- Hard face on the front of a foam fuselage, to which a replaceable camera nose is screwed. The nose is the first thing a pilot breaks.
- Datum: the centre of the fuselage's front face, an ellipse 102 mm wide and 78 mm high. The part is bonded to it.
- Two M2 x 10 screws hold the nose, 44 mm to each side. Their heads bear 2 mm ahead of the nose's rear rim.
- A locating tab on the nose, 14 mm wide and 1.5 mm thick, passes into the fuselage 37.7 mm above centre.
- Two air ducts, 16 x 6.6 mm, end 15.7 mm above and below centre. A 19 mm square camera sits between them, and its lead runs back.
- Steel weights stand loose in the nose, 15 to 21 mm to each side; they must not slide aft.
- The nose weighs about 130 g: 13 N at 10 g. 8,000 a year.

Since the nose will be changed, the threads belong in the part that stays. I use an ABS plate, 2 mm thick, that follows the fuselage's ellipse and spreads the load over the foam.

Behind each screw a boss, 6.2 mm across and 8.5 mm long, reaches into the foam. It takes a brass M2 insert from the front, so the thread survives many changes, and the hole runs on behind for the screw's tip. The bosses also locate the plate while the glue sets.

One opening, 24 by 44 mm, serves both ducts and the camera's lead. It is no wider, because the plate beside it then stands behind the weights and traps them. A notch in the upper rim passes the tab with 0.2 mm of play at each side.

Injection moulding gives plate, bosses and holes in one shot, and ABS bonds well to the foam.

The part in CadQuery (millimetres):

```python
"""Nose frame. From the centre of the fuselage's front face, y runs up and z forward, so heights such as TAB_Z lie along y."""

import math
import cadquery as cq

NOSE_SCREW_X = 44
TAB_W = 14
TAB_Z = 37.7


def tan(angle):
    return math.tan(math.radians(angle))


def rod(start, end, d, draft):
    """A round from start to end, d across at the start, that narrows by draft degrees a side."""
    way = cq.Vector(end) - cq.Vector(start)
    return cq.Solid.makeCone(d / 2, d / 2 - way.Length * tan(draft), way.Length, cq.Vector(start), way)


NOSE = [(0, 51, 39), (15, 48.5, 34.5), (30, 43, 30), (44, 33, 25)]  # z, half width, half height
FRAME_T, NOSE_WALL = 2, 1.5

opening = cq.Workplane("XY").rect(24, 44).extrude(FRAME_T).edges("|Z").fillet(5)
notch = cq.Workplane("XY").center(0, TAB_Z + 2).rect(TAB_W + 0.4, NOSE_WALL + 4.4).extrude(FRAME_T)

frame = cq.Workplane("XY").ellipse(*NOSE[0][1:]).extrude(FRAME_T).cut(opening).cut(notch)
for x in (-NOSE_SCREW_X, NOSE_SCREW_X):
    frame = (
        frame.union(cq.Workplane(obj=rod((x, 0, 0), (x, 0, -8.5), 6.2, 0.6)))
        .cut(cq.Workplane(obj=rod((x, 0, FRAME_T), (x, 0, FRAME_T - 4.5), 3.02, 0.55)))  # for an M2 insert
        .cut(cq.Workplane(obj=rod((x, 0, -9), (x, 0, 0), 2.45, 0.55)))
    )

result = frame
```
